The shoulder end of a robot's link arm has an open pocket through which the joint's screws are tightened. The pocket needs a removable closure.

1. The pocket is 292 mm across; the machined rim round it reaches 340 mm.
2. Six M6 threads lie in the rim on a 312 mm circle, evenly spaced.
3. A pin with a 66 mm collar stands on the same face, its centre 200 mm from the pocket's centre. The closure must clear it.
4. It keeps foundry dust and wash water out, under an outer heat cover. It carries no load.
5. Mechanics remove it to reach the joint's screws, once the cylinder that hangs on the pin is off.

We build 100 arms a year, with one of these on each.

Nothing presses on this cover, so a flat disc is enough. I laser-cut it from 3 mm DC01 sheet and paint it; no bend or machining is needed.

The collar sets the diameter. Its near edge lies 200 − 33 = 167 mm from the pocket's centre, so a 332 mm disc passes it by 1 mm. The disc still overlaps the rim by 20 mm all round, which leaves a broad band for flange sealant.

Six 6.6 mm holes on the 312 mm circle take M6 button-head screws. Each hole keeps 6.7 mm of sheet to the disc's edge.

CAD program (OpenSCAD, mm):

```openscad
// Shoulder cover.

$fn = 360;

CLEARANCE_M6 = 6.6;
HUB_COVER_T = 3;
LOW_HUB_R = 180;

hub_cover_ring_pcd = 2 * LOW_HUB_R - 48;
hub_cover_ring_count = 6;

eps = 0.01;

module holes(d, pcd, count, z0, z1) {
    for (k = [0 : count - 1])
        rotate([0, 0, 360 * (k + 0.5) / count])
            translate([pcd / 2, 0, z0 - eps])
                cylinder(d = d, h = z1 - z0 + 2 * eps);
}

difference() {
    cylinder(d = 2 * LOW_HUB_R - 28, h = HUB_COVER_T);
    holes(CLEARANCE_M6, hub_cover_ring_pcd, hub_cover_ring_count, 0, HUB_COVER_T);
}
```
